We need the lower half of an air gripper, which closes the cylinder, carries two springs and bolts to the robot. Heights are from the robot's face, positions from the centre.
- Upper housing: 100 x 60 mm, feet at 30, a notch 70 mm long up to 37, oval bore 65 x 47 mm. M5 threads on 44 x 49 mm; 10 mm locating sleeves at (±41, −22.5).
- Piston: stops at 42. Its belly, 59.4 x 41.4 mm, reaches 37.8; its 24 mm cup, 7.4; its screw head, 10.5 mm across, 4.1.
- Springs: 40.5 mm outside in 4 mm wire, 31.4 mm in 3 mm wire. Both stand at height 3 and together push 791 N.
- Robot: M8 threads on 82 x 45 mm, two 12 mm seats at (−41, 22.5) and (41, −22.5). M5 direct air feeds at (±40, 0), plugged unless used.
- Air at 6.5 bar comes down at (−40, 0); passages at (40, 0) and (30, 19.5) must be sealed.
- One jaw may pull the upper housing up with 2.8 kN, 56 mm off centre.
- Round 4 mm switches slide along both long faces, 3 mm either side of centre.

Quantity: 1,500 a year.

Air and springs load each M5 screw with (0.65 × 2,581 + 791) / 4 = 620 N. A jaw's pull adds up to 2,800 × 91 / (2 × 57) = 2,240 N to each near one, as the upper housing tips about the land's far end. With the piston up, the springs still push with 524 N and are 32.6 mm short of their free length, far more than the M5 threads can let out, so the halves would fly apart as the last thread lets go. A press must hold them together whenever these screws go in or come out, and once they are out, it must let the halves part by 33 mm before it is taken away. The service manual must say so, and the part says it too: after anodising, its base is laser-marked between the four screw heads with "SPRINGS PUSH 524 N: HOLD IN A PRESS BEFORE UNDOING SCREWS". The robot covers the mark in use, but it covers the screw heads as well, so whoever can reach them sees the warning. The part is milled from 7075 bar and hard anodised, which also protects the spring seats.

It seats on the middle land only; the feet are relieved by 0.1 mm, so two levels never fight over contact. A 5 mm high oval spigot enters the bore with 0.08 mm of play a side and stops the piston. Its O-ring seals radially, so the seal doesn't depend on screw tension.

The chamber, 60.4 x 42.4 mm, clears the piston's belly by 0.5 mm a side. At its floor a 41 mm pocket centres the outer spring and a 24.9 mm hub the inner one. A crescent slot, 3 mm high, leads air from the passage into the chamber.

The model, in build123d:

```python
"""Spring housing."""

from math import radians, tan
from typing import NamedTuple
from build123d import *

UP = (0, 0, 1)
DOWN = (0, 0, -1)
SIDES = (-1, 1)
FOOT = (Align.CENTER, Align.CENTER, Align.MIN)
LEAD = 0.3  # lead-in at holes, seats and spigots
DRILL_POINT = 140
WIDTH = 60
BODY_LENGTH = 100
FOOT_Z = 30
NOTCH_Z = 37
NOTCH_LENGTH = 70
LAND_LENGTH, STEP_Z = NOTCH_LENGTH - 0.2, FOOT_Z - 0.1  # the spring housing seats on its land only, and is relieved at the feet
EDGE = 0.4
SLEEVE_D = 10
SLEEVE_SEAT = 3.5
BORE, CEILING_Z = (65, 47), 65.4
SLOPE = 20
BOSS_Z = 57.4
SPIGOT_Z, SPIGOT_PLAY = 42, 0.08
COVER_SEAL_Z = 40
SPIGOT_GROOVE = (2, 1.15)
CHAMBER_GAP, CHAMBER_Z = 2.3, 6.5  # the spring chamber's wall stands so far inside the bore's
PISTON_Z = BOSS_Z - 3
SEAL_SEAT = 1.15
SPRING_Z, INNER_SEAT_Z = 3, PISTON_Z - 3
PILOT_PLAY = 0.5
PILOT_LEAD = 0.4
OUTER_SPRING = {"wire": 4, "outer": 40.5, "active_coils": 5, "free_length": 84, "fitted_length": PISTON_Z - SPRING_Z}
INNER_SPRING = {"wire": 3, "outer": 31.4, "active_coils": 6.25, "free_length": 81, "fitted_length": INNER_SEAT_Z - SPRING_Z}
OUTER_PILOT_D, INNER_PILOT_D = [spring["outer"] - 2 * spring["wire"] - PILOT_PLAY for spring in (OUTER_SPRING, INNER_SPRING)]
SPRING_SEAT_D, SEAT_LEAD = OUTER_SPRING["outer"] + PILOT_PLAY, 1.2
GROOVE_X = 3
GROOVE_Y = 27.6
GROOVE_D = 4.2
GROOVE_MOUTH = 3.2
DIMPLE_D, DIMPLE_Z = 1.4, 9.5  # on the land between the front grooves
PORT_Z = 45
FEED_X = 40
INLET_D, INLET_WIDTH, INLET_Z = 32, 3, 22  # a crescent slot joins the air passage at (-40, 0) to the spring chamber
RISER_D = 4
RISER_AT = (30, 19.5)
OUTLET_X = 15.5
RISER_TOP_Z = CEILING_Z + RISER_AT[0] - OUTLET_X
FIX_X = 41
FIX_Y = 22.5
FIXINGS = [(x * FIX_X, y * FIX_Y) for x in SIDES for y in SIDES]
LOCATED = [(s * FIX_X, -s * FIX_Y) for s in SIDES]
KEYED = [(s * FIX_X, -FIX_Y) for s in SIDES]  # both sleeves at the back: the spring housing goes on one way only
COVER_SCREWS = [(x * 22, y * 24.5) for x in SIDES for y in SIDES]  # undone in a press only, as the laser mark between their heads warns
FEEDS = [(s * FEED_X, 0) for s in SIDES]


class Holes(NamedTuple):
    """Like holes: where they open, the way they run in, and their full diameter's depth. With a pitch they are tapped."""

    mouths: list
    way: tuple
    d: float
    depth: float
    pitch: float = 0
    flat: bool = False
    lead: float = 0

    @property
    def core(self):
        return round(self.d - self.pitch, 1) if self.pitch else self.d

    @property
    def core_depth(self):
        return self.depth + 2 * self.pitch


def level(points, z):
    return [(x, y, z) for x, y in points]


def pair(x, y, z):
    return [(s * x, y, z) for s in SIDES]


RISER = Holes([(*RISER_AT, NOTCH_Z)], UP, RISER_D, RISER_TOP_Z + 2 - NOTCH_Z)
FEED_RISERS = Holes(level(FEEDS, FOOT_Z), UP, RISER_D, PORT_Z + 2 - FOOT_Z)
BASE_THREADS = Holes(level(FIXINGS, 0), UP, 8, 17, 1.25, lead=LEAD)
BASE_HOLES = Holes(BASE_THREADS.mouths, UP, BASE_THREADS.core, FOOT_Z + 1)
BASE_SEATS = Holes(level(LOCATED, 0), UP, 12, 3, flat=True, lead=LEAD)  # 12 H7
JOINT_SEATS = Holes(level(KEYED, STEP_Z), DOWN, SLEEVE_D, SLEEVE_SEAT, flat=True, lead=LEAD)  # 10 H7
SCREW_BORES = Holes(level(COVER_SCREWS, 0), UP, 9, 6, flat=True)  # for ISO 4762 M5
SCREW_HOLES = Holes(SCREW_BORES.mouths, UP, 5.3, NOTCH_Z + 1)
FEED_PORTS = Holes(level(FEEDS, 0), UP, 5, 7, 0.8, lead=0.25)
FEED_HOLES = Holes(FEED_PORTS.mouths, UP, FEED_PORTS.core, FOOT_Z + 1)
PASSAGE_SEATS = Holes(FEED_RISERS.mouths + RISER.mouths, DOWN, 7.2, SEAL_SEAT, flat=True)  # for metric 4 x 1.5 O-rings
HEAD_ROOM = Holes([(0, 0, CHAMBER_Z)], DOWN, 13, CHAMBER_Z - SPRING_Z, flat=True)  # for the piston screw, closed


def sink(*sets):
    """Cuts sets of holes from the part being built."""
    for holes in sets:
        r = holes.core / 2
        with Locations(*[Plane(mouth, z_dir=holes.way) for mouth in holes.mouths]):
            Cylinder(r, holes.core_depth, align=FOOT, mode=Mode.SUBTRACT)
            if holes.pitch:
                Cylinder(holes.d / 2, holes.depth, align=FOOT, mode=Mode.SUBTRACT)
            if holes.lead:
                Cone(holes.d / 2 + holes.lead, holes.d / 2, holes.lead, align=FOOT, mode=Mode.SUBTRACT)
            if not holes.flat:
                with Locations((0, 0, holes.core_depth)):
                    Cone(r, 0, r / tan(radians(DRILL_POINT / 2)), align=FOOT, mode=Mode.SUBTRACT)


def at_height(z):
    return Plane.XY.offset(z)


def inside_bore(gap):
    return [size - 2 * gap for size in BORE]


def flare(depth):
    """How much a side a lead-in of that depth opens."""
    return depth * tan(radians(SLOPE))


def seal_groove(z, width, depth):
    """Cuts an oval groove round the part being built."""
    with BuildSketch(at_height(z), mode=Mode.PRIVATE) as groove:
        SlotOverall(*BORE)
        SlotOverall(*inside_bore(depth), mode=Mode.SUBTRACT)
    extrude(groove.sketch, amount=width / 2, both=True, mode=Mode.SUBTRACT)


def on_face(side):
    """The front (1) or the back (-1), looking into the metal; the sketch's y is Z."""
    return Plane((0, side * WIDTH / 2, 0), x_dir=(side, 0, 0), z_dir=(0, -side, 0))


def clipped(length, along, across, width=WIDTH):
    """The points of a rectangle whose corners are cut off."""
    quarter = [(length / 2, width / 2 - across), (length / 2 - along, width / 2)]
    half = quarter + [(-x, y) for x, y in reversed(quarter)]
    return half + [(-x, -y) for x, y in half]


def groove_bores(start, end):
    return Holes([(x * GROOVE_X, y * GROOVE_Y, start) for x in SIDES for y in SIDES], UP, GROOVE_D, end - start)


COVER_GROOVES = groove_bores(0, NOTCH_Z + 1)

with BuildPart() as cover:
    with BuildSketch():
        Polygon(*clipped(BODY_LENGTH, EDGE, EDGE))
    extrude(amount=STEP_Z)
    Box(LAND_LENGTH, WIDTH, NOTCH_Z, align=FOOT)

    # Spigot
    with BuildSketch(at_height(NOTCH_Z)):
        SlotOverall(*inside_bore(SPIGOT_PLAY))
    extrude(amount=SPIGOT_Z - NOTCH_Z)
    chamfer(cover.edges().group_by(Axis.Z)[-1], LEAD)
    seal_groove(COVER_SEAL_Z, *SPIGOT_GROOVE)

    # Chamber: a pocket centres the outer spring, a hub the inner one
    with BuildSketch(at_height(CHAMBER_Z)):
        SlotOverall(*inside_bore(CHAMBER_GAP))
    extrude(amount=SPIGOT_Z - CHAMBER_Z, mode=Mode.SUBTRACT)
    hub, seat = INNER_PILOT_D / 2, SPRING_SEAT_D / 2
    with BuildSketch(Plane.XZ):
        Polygon((hub, SPRING_Z), (seat, SPRING_Z), (seat, CHAMBER_Z - SEAT_LEAD), (seat + flare(SEAT_LEAD), CHAMBER_Z),
                (hub - PILOT_LEAD, CHAMBER_Z), (hub, CHAMBER_Z - PILOT_LEAD), align=None)
    revolve(axis=Axis.Z, mode=Mode.SUBTRACT)
    with Locations((INLET_D / 2 - FEED_X, 0, INLET_Z)):
        Cylinder(INLET_D / 2, INLET_WIDTH, align=FOOT, mode=Mode.SUBTRACT)

    # Sensor grooves and holes
    for side in SIDES:
        with BuildSketch(on_face(side)):
            with Locations(*pair(GROOVE_X, NOTCH_Z / 2, 0)):
                Rectangle(GROOVE_MOUTH, NOTCH_Z)
        extrude(amount=WIDTH / 2 - GROOVE_Y, mode=Mode.SUBTRACT)
    with Locations(on_face(1).location * Pos(0, DIMPLE_Z)):
        Cone(DIMPLE_D / 2, 0, DIMPLE_D / 2, align=FOOT, mode=Mode.SUBTRACT)
    sink(COVER_GROOVES, BASE_HOLES, BASE_THREADS, BASE_SEATS, JOINT_SEATS)
    sink(SCREW_HOLES, SCREW_BORES, FEED_HOLES, FEED_PORTS, PASSAGE_SEATS, HEAD_ROOM)

result = cover.part
```
